- A laboratory dispenser delivers 30 mL in about 3 s through a tube of 4 mm bore. Ethanol runs out of so wide a bore between doses. This part must keep it in.
- Datum: the tube's end face. The FEP tube is 6 mm outside and straight for the last 15 mm; it points down, 20° off vertical.
- A push-on cap covers the last 3 mm of the tube and grips it about 2 mm from the end. The tube must not swell there.
- Whatever stands out of the tube must pass the cap's 5.88 mm bead and end within 11.5 mm of the datum.
- Flow may cost about 0.05 bar here.
- With the tip blocked, a hard push on the pump puts 1.3 bar behind the part.
- Water and ethanol, 15 to 40 °C.
- Quantity: 10,000 a year.

Surface tension holds liquid in a bore if the Bond number, density x g x radius² / surface tension, stays under 0.84. Ethanol in the 4 mm tube gives 1.4. A 2 mm outlet gives 0.35. At 10 mL/s the liquid leaves it at 10 000 / 3.14 = 3.2 m/s, which costs about 0.05 bar.

ETFE withstands ethanol and, unlike PTFE, can be injection moulded. The part has only about 0.13 cm³, so the dear material adds little. One core pin forms the bore, which narrows from 2.3 mm to 2 mm at the outlet.

A band of 4.2 mm grips the tube's 4 mm bore. At 1.3 bar the push on it is 0.13 x 12.6 = 1.6 N. The band and its run-out end 3.5 mm inside the tube, so the swelling stays behind the cap's mouth.

A 5.4 mm collar stops the part on the tube's end and passes under the cap. From there it tapers to 3.6 mm, which guides the cap on and leaves a drop less rim to hang from.

CAD program (FreeCAD, mm):

```python
"""Nozzle. Narrows the tip so that the liquid stays in the tube; makers often draw the tube's own end down instead. Origin on that end"""

import FreeCAD as App
import Part
from FreeCAD import Vector

TUBE_D = 6
TUBE_WALL = 1
NOZZLE_BORE, NOZZLE_H, NOZZLE_SHANK, NOZZLE_TIGHT = 2, 4, 8, 0.2


def revolved(points, start=0, arc=360):
    """An outline of (r, z) turned about Z through arc degrees from start."""
    outline = [Vector(r, 0, z) for r, z in points]
    face = Part.Face(Part.makePolygon(outline + outline[:1]))
    body = face.revolve(Vector(0, 0, 0), Vector(0, 0, 1), arc)
    return body.rotated(Vector(0, 0, 0), Vector(0, 0, 1), start)


neck = TUBE_D / 2 - TUBE_WALL
band = neck + NOZZLE_TIGHT / 2  # deep in the tube, so that the end under the cap does not swell

result = revolved([(NOZZLE_BORE / 2 + 0.15, -NOZZLE_SHANK), (neck - 0.1, -NOZZLE_SHANK), (band, 1 - NOZZLE_SHANK), (band, 3.5 - NOZZLE_SHANK), (neck, 4.5 - NOZZLE_SHANK),
                 (neck, 0), (TUBE_D / 2 - 0.3, 0), (TUBE_D / 2 - 0.3, 0.5), (NOZZLE_BORE / 2 + 0.8, NOZZLE_H), (NOZZLE_BORE / 2, NOZZLE_H)])
Part.show(result)
```
